A small motor lies in the split cradle of a gearbox and must be kept from sliding out backwards, yet come free by hand for repair. Take the motor's flat rear face as datum, on its axis. The motor is 15.1 mm over its flats and has a 10 mm boss 2.3 mm high at the rear. The cradle's outer faces begin 14.1 mm forward, 8.6 mm either side of the axis. Each carries a hook, 5.2 mm wide and 3 mm long, whose front lies 21.5 mm forward; a 0.3 mm lip there overhangs a pad 8.9 mm from the axis, with 1 mm of room between them. The motor weighs 18 g and should stay put in a 50 g knock. Forty thousand a year are wanted.

A springy loop over the motor's end, hooked on both sides, needs no tool. Polypropylene bears being bent again and again, and moulding gives the windows and the preload in one piece.

The band is 0.9 mm thick. Its back is a 14.4 mm ring with a 10.2 mm eye for the motor's boss, and the legs widen from 7.5 to 10 mm at the hooks. Each has a 5.6 mm wide window, closed by a bar 2.5 mm long.

The back is moulded bowed, 0.3 mm into the motor's face at the middle and 0.5 mm off it at the corners. Pushing the corners flattens it, so the bars move forward past the 0.3 mm lips and drop behind them. The legs are drawn 0.2 mm inside the pads and so press on them.

A 50 g knock pulls with 8.8 N. The strips beside the windows, 7.9 mm² in all, see 1.1 MPa in tension; how far the back bends is to be tested.

The model, in CadQuery:

```python
"""Motor strap: x forward along the motor's axis, z toward one hook; the motor's rear face lies at x = -51.3."""

import cadquery as cq

PLAY = 0.2  # running fits in mouldings
BOX_H = 22.5
BOX_REAR = -26.2
CRADLE_END, CRADLE_WALL, CRADLE_PLAY = -37.2, 1, 0.05
HOOK_X = -29.8
HOOK_L = 3
HOOK_W = 5.2
HOOK_LIP = 0.3
MOTOR_FLATS = 15.1
CAN_L = 20
CAP_L = 5
CAP_BOSS_D = 10
MOTOR_X = BOX_REAR - 0.1
STRAP_T, STRAP_W, STRAP_NECK, STRAP_RING, STRAP_BAR, STRAP_BEND, STRAP_END_R = 0.9, 10, 7.5, 14.4, 2.5, 0.9, 1.6
STRAP_PRELOAD, STRAP_FLARE = 0.3, 0.1  # drawn free: the bowed back presses on the motor's cap, and the legs on the hooks' pads
STRAP_OVERTRAVEL = HOOK_LIP + 0.2  # pushed at its corners, the back flattens by this, and the bars drop past the lips
STRAP_REAR = MOTOR_X - CAN_L - CAP_L
CRADLE_FLATS = MOTOR_FLATS + 2 * CRADLE_PLAY
CRADLE_TOP = CRADLE_FLATS / 2 + CRADLE_WALL


def strap_side(grow):
    """The strap seen from the side: its inside, or with grow its outside."""
    corner, half = STRAP_REAR - STRAP_OVERTRAVEL - grow, MOTOR_FLATS / 2 + grow
    leg = [(corner, half), (CRADLE_END - 1, CRADLE_TOP + grow), (HOOK_X + STRAP_BAR, CRADLE_TOP + STRAP_FLARE + grow)]
    return (
        cq.Workplane("XZ")
        .polyline([(x, -z) for x, z in leg] + leg[::-1])
        .threePointArc((STRAP_REAR + STRAP_PRELOAD - grow, 0), (corner, -half))
        .close()
        .extrude(STRAP_RING, both=True)
        .edges("|Y")
        .edges("<X")
        .fillet(STRAP_BEND + grow)
    )


inside, outside = strap_side(0), strap_side(STRAP_T)
end = HOOK_X + STRAP_BAR
edge = [(STRAP_REAR - 2, STRAP_NECK / 2), (CRADLE_END - 2, STRAP_NECK / 2), (CRADLE_END + 1, STRAP_W / 2), (end, STRAP_W / 2)]
rear = cq.Workplane("YZ", origin=(STRAP_REAR, 0, 0))
width = (
    cq.Workplane("XY")
    .polyline([(x, -y) for x, y in edge] + edge[::-1])
    .close()
    .extrude(BOX_H, both=True)
    .edges("|Z")
    .edges(">X")
    .fillet(STRAP_END_R)
    .union(rear.circle(STRAP_RING / 2).extrude(2, both=True))
)
boss = rear.circle((CAP_BOSS_D + PLAY) / 2).extrude(2, both=True)
# windows for the hooks
windows = cq.Workplane("XY", origin=(HOOK_X - HOOK_L - STRAP_OVERTRAVEL, 0, 0)).box(
    HOOK_L + STRAP_OVERTRAVEL, HOOK_W + 2 * PLAY, BOX_H, centered=(False, True, True)
)

result = outside.cut(inside).intersect(width).cut(boss).cut(windows)
```
